Please design the retainer that closes the top of a helicopter's swashplate ring. It keeps two things in: a thin bearing's inner ring and a plastic ball seat.

Heights are from the ball's centre.
- The swashplate ring is aluminium. Its top face is at 11.9 mm and is free for fixing between 124 and 150 mm diameter.
- The bearing's inner ring has a 150 mm bore, is 4 mm thick, and stands up to 12.0 mm. It must be clamped tight. Nothing may touch the outer ring or its retainer, which begin at 168 mm.
- The ball seat is 124 mm across and stands up to 14.0 mm. It must be held in but not squeezed.
- The ball needs a 116 mm opening.

The blades can lift the bearing with 5.1 kN, or tip it with 660 N m. Weather: sea air, -20 to 40 °C. Numbers: 6 a year.

The two captive parts end at different heights, so the underside is stepped. Its outer part lies at 12 mm and meets the bearing 0.1 mm before the swashplate ring, so the screws nip the bearing. The inner part lies 2.3 mm higher, at 14.3 mm, and only stops the seat. Level with the seat, it would squeeze it: when the screws close the 0.1 mm gap, the ring tips inward about the bearing and its inner part sinks by up to 0.14 mm, and at 40 °C the seat, 28 mm high in all, grows 0.05 mm more than the aluminium. Together they take 0.19 mm of the 0.3 mm over the seat and leave 0.11 mm free. The step is at 125 mm diameter, which clears the seat's edge.

The ring is 116 mm inside and 158 mm outside. It covers the bearing's inner ring and stays 5 mm from whatever belongs to the outer one. It is 6 mm thick at the screws and 3.7 mm over the seat.

Four M5 screws sit on a 137 mm circle, the middle of the free land. When the bearing is tipped, the worst screw sees 660 / (2 x 0.0685 x 1,000) = 4.8 kN. That is about a third of the proof load of a class 12.9 screw, which leaves room for prying, as the bearing pushes outside the screws. I turn it from 7075 tube and anodise it against the salt.

The model, in CadQuery:

```python
"""Inner clamp ring."""

import cadquery as cq

LEAD_IN = 0.5
CLEAR = {3: 3.4, 4: 4.5, 5: 5.5, 6: 6.6, 8: 9, 10: 11, 12: 13.5, 16: 17.5}
SWASH_SEAT = 124
SEAT_HALF = 14
SEAT_GAP = 0.3  # over the seat, for the ring's tipping and the seat's growth
INNER_CLAMP_PCD = 137
CLAMP = 4

step_radius = SWASH_SEAT / 2 + 0.5

clamp = (
    cq.Workplane("XZ")
    .polyline([
        (58, SEAT_HALF + SEAT_GAP),
        (step_radius, SEAT_HALF + SEAT_GAP),
        (step_radius, SEAT_HALF - 2),
        (79, SEAT_HALF - 2),
        (79, SEAT_HALF + CLAMP),
        (58, SEAT_HALF + CLAMP),
    ])
    .close()
    .revolve(360, (0, 0), (0, 1))
)

# chamfer every rim but the inside corner of the step
clamp = (
    clamp.edges("%CIRCLE")
    .filter(lambda e: abs(e.radius() - step_radius) > 0.01 or e.Center().z < SEAT_HALF)
    .chamfer(LEAD_IN)
)

clamp = (
    clamp.faces(">Z")
    .workplane(origin=(0, 0, 0))
    .polarArray(INNER_CLAMP_PCD / 2, 45, 360, 4)
    .hole(CLEAR[5])
)

result = clamp
```
